A wing servo works a flap through a flat pushrod. Design the arm between shaft and rod, which swings 60° each way. The same arm serves both wings; 3,000 a year.

Distances are along the shaft's axis from the servo's front face.

- The steel shaft has a 4 mm, 15-tooth servo spline from 0.2 to its end at 3.2 mm.
- The rod is 4.3 mm wide, centred at 6.25 mm. It turns on a 1 × 8 mm pin, 5.5 mm from the axis; its eye has a radius of 1.9 mm. At full travel the rod crosses over the axis, with its underside 2.85 mm away.
- A wall starts at 11.0 mm, with a 5 mm opening. In it sits a 3 × 6 × 2.5 mm ball bearing, from 11.7 mm, to steady the arm's free end. The arm must slide into it by hand.

Torque is 0.47 N·m at stall. The rod then pulls or pushes with 85 N at neutral and up to 204 N at full travel. No play is allowed on the spline.

Between the two supports the arm works as a beam, so it is a fork with a barrel through it, moulded in PA6-GF30.

The barrel is 5.4 mm across. At full travel the rod's underside passes it by 0.15 mm, in either wing, because it is round. Worked as a simple beam, barrel and journal see about 50 to 60 MPa at 204 N. Two cheeks, 1.8 mm thick, stand 4.5 mm apart and leave the rod 0.1 mm each side. Each bears on the pin at 102 / 1.8 = 57 MPa. The pin's holes are reamed in line after moulding.

The socket is 0.03 mm tight on the spline, which removes the play. It is 2.9 mm deep and stops on the shaft's end, so the hub stands 0.3 mm off the servo.

At the free end a 3.8 mm collar stops 0.1 mm short of the bearing. The journal is 2.95 mm across and enters by 2.1 mm, with a chamfer to find the bore. A cored hole runs from its end to the socket.

The part in FreeCAD (millimetres):

```python
"""Horn. z = 0 is the hub's rear face, 0.3 mm in front of the servo's front face; z runs towards the bearing and the rod's pin lies on +y.
SPLINE_LEVEL, HORN_LEVEL, OUTER_LEVEL and END_TO count from the servo's rear face, 19.7 mm behind its front face."""

import FreeCAD as App
import Part
from FreeCAD import Vector
from math import acos, asin, cos, pi, radians, sin, tan

BORE_LEAD = 0.2
LEAD_IN = 0.08
OUTER_BEARING, OUTER_PROUD = (3, 6, 2.5), 0.1  # MR63ZZ
SPLINE_MODULE, SPLINE_TEETH, SPLINE_D, SPLINE_ANGLE = 0.25, 15, 4, 30  # 4 mm servo spline, 15 teeth
SPLINE_PRESS = 0.03  # the horn is a push fit without play
SPLINE_LEVEL = 19.9
SPLINE_LONG = 3
DRAFT = 0.5
END_TO = 33.8
ARM = 5.5
HORN_LEVEL, HORN_HUB, CHEEK, SLOT, CHEEK_EDGE_R = 20, 1.9, 1.8, 4.5, 0.2
HORN_R, BARREL_R, TIP_R, TIP_AT = 3, 2.7, 2.1, 5.9  # the barrel is round, and the rod passes it at full travel in either wing
JOURNAL_IN, JOURNAL_HOLE_D = 2.1, 1.1
JOURNAL_PLAY, COLLAR_D, COLLAR_PLAY = 0.05, 3.8, 0.1  # the horn slides into the outer bearing by hand
SOCKET_DEEP = SPLINE_LEVEL + SPLINE_LONG - HORN_LEVEL  # the horn stops on the shaft's end
LINK_PIN_D = 1
FORK_WIDE = SLOT + 2 * CHEEK
OUTER_LEVEL = END_TO + OUTER_PROUD - OUTER_BEARING[2]


def polar(r, angle):
    return Vector(r * cos(angle), r * sin(angle), 0)


def involute(module, teeth, shift, angle, thinned, root_d, outside_d):
    """A toothed outline with one tooth on +x. Where the gap runs deep under the base circle, its root is fully rounded."""
    pitch, angle, root, tip = module * teeth / 2, radians(angle), root_d / 2, outside_d / 2
    base, step = pitch * cos(angle), 2 * pi / teeth
    start = max(base, root)

    def half(r):
        lean = acos(min(base / r, 1))
        return (module * (pi / 2 + 2 * shift * tan(angle)) - thinned) / (2 * pitch) + tan(angle) - angle - tan(lean) + lean

    rounded = root / (1 - sin(step / 2 - half(start)))
    foot = rounded if rounded < start else root
    middle = (start + tip) / 2
    outline = []
    for a in (k * step for k in range(teeth)):
        if root < start:
            outline.append(Part.LineSegment(polar(foot, a - half(start)), polar(start, a - half(start))))
        outline.append(Part.Arc(*[polar(r, a - half(r)) for r in (start, middle, tip)]))
        outline.append(Part.Arc(polar(tip, a - half(tip)), polar(tip, a), polar(tip, a + half(tip))))
        outline.append(Part.Arc(*[polar(r, a + half(r)) for r in (tip, middle, start)]))
        if root < start:
            outline.append(Part.LineSegment(polar(start, a + half(start)), polar(foot, a + half(start))))
        outline.append(Part.Arc(polar(foot, a + half(start)), polar(root, a + step / 2), polar(foot, a + step - half(start))))
    return Part.Face(Part.Wire([c.toShape() for c in outline]))


def spline_outline(tight=0.0):
    """The spline, with every face set in by half of tight."""
    return involute(SPLINE_MODULE, SPLINE_TEETH, 0, SPLINE_ANGLE, tight / cos(radians(SPLINE_ANGLE)), SPLINE_MODULE * (SPLINE_TEETH - 1.5) - tight, SPLINE_D - 0.04 - tight)


def horn_blank():
    """The horn without its socket and holes."""
    lean = asin((HORN_R - TIP_R) / TIP_AT)
    collar, bore = OUTER_LEVEL - HORN_LEVEL - COLLAR_PLAY, OUTER_BEARING[0] - JOURNAL_PLAY
    front, end = HORN_HUB + FORK_WIDE, OUTER_LEVEL - HORN_LEVEL + JOURNAL_IN

    right, tip_right = polar(HORN_R, lean), polar(TIP_R, lean) + Vector(0, TIP_AT, 0)
    left, tip_left = Vector(-right.x, right.y, 0), Vector(-tip_right.x, tip_right.y, 0)
    outline = Part.Face(Part.Wire([
        Part.Arc(left, Vector(0, -HORN_R, 0), right).toShape(),
        Part.LineSegment(right, tip_right).toShape(),
        Part.Arc(tip_right, Vector(0, TIP_AT + TIP_R, 0), tip_left).toShape(),
        Part.LineSegment(tip_left, left).toShape(),
    ]))
    cheek = outline.extrude(Vector(0, 0, CHEEK))
    rear_cheek = cheek.translated(Vector(0, 0, HORN_HUB))
    front_cheek = cheek.translated(Vector(0, 0, HORN_HUB + CHEEK + SLOT))
    front_cheek = front_cheek.makeFillet(CHEEK_EDGE_R, [e for e in front_cheek.Edges if e.CenterOfMass.z > front - 0.01])

    hub = Part.makeCylinder(HORN_R, HORN_HUB)
    barrel = Part.makeCylinder(BARREL_R, SLOT, Vector(0, 0, HORN_HUB + CHEEK))
    shoulder = Part.makeCylinder(COLLAR_D / 2, collar - front, Vector(0, 0, front))
    journal = Part.makeCylinder(bore / 2, end - BORE_LEAD - collar, Vector(0, 0, collar))
    lead = Part.makeCone(bore / 2, bore / 2 - BORE_LEAD, BORE_LEAD, Vector(0, 0, end - BORE_LEAD))
    return hub.multiFuse([rear_cheek, barrel, front_cheek, shoulder, journal, lead]).removeSplitter()


def journal_hole():
    """From the journal's end down to the socket, with the draft of its pin."""
    end, r = OUTER_LEVEL - HORN_LEVEL + JOURNAL_IN, JOURNAL_HOLE_D / 2
    deep = end - SOCKET_DEEP
    return Part.makeCone(r - deep * tan(radians(DRAFT)), r, deep, Vector(0, 0, SOCKET_DEEP))


def horn_socket(tight):
    outline = spline_outline(tight).rotated(Vector(0, 0, 0), Vector(0, 0, 1), 90)
    socket = outline.extrude(Vector(0, 0, SOCKET_DEEP))
    return socket.fuse(Part.makeCone(SPLINE_D / 2 + 0.1, 0, SPLINE_D / 2 + 0.1)).removeSplitter()


def link_pin_hole():
    front, sink_r = HORN_HUB + FORK_WIDE, LINK_PIN_D / 2 + LEAD_IN
    hole = Part.makeCylinder(LINK_PIN_D / 2, front, Vector(0, ARM, 0))
    return hole.fuse(Part.makeCone(0, sink_r, sink_r, Vector(0, ARM, front - sink_r)))


horn = horn_blank()
horn = horn.cut(horn_socket(SPLINE_PRESS))
horn = horn.cut(journal_hole())
horn = horn.cut(link_pin_hole())

result = horn
Part.show(result)
```
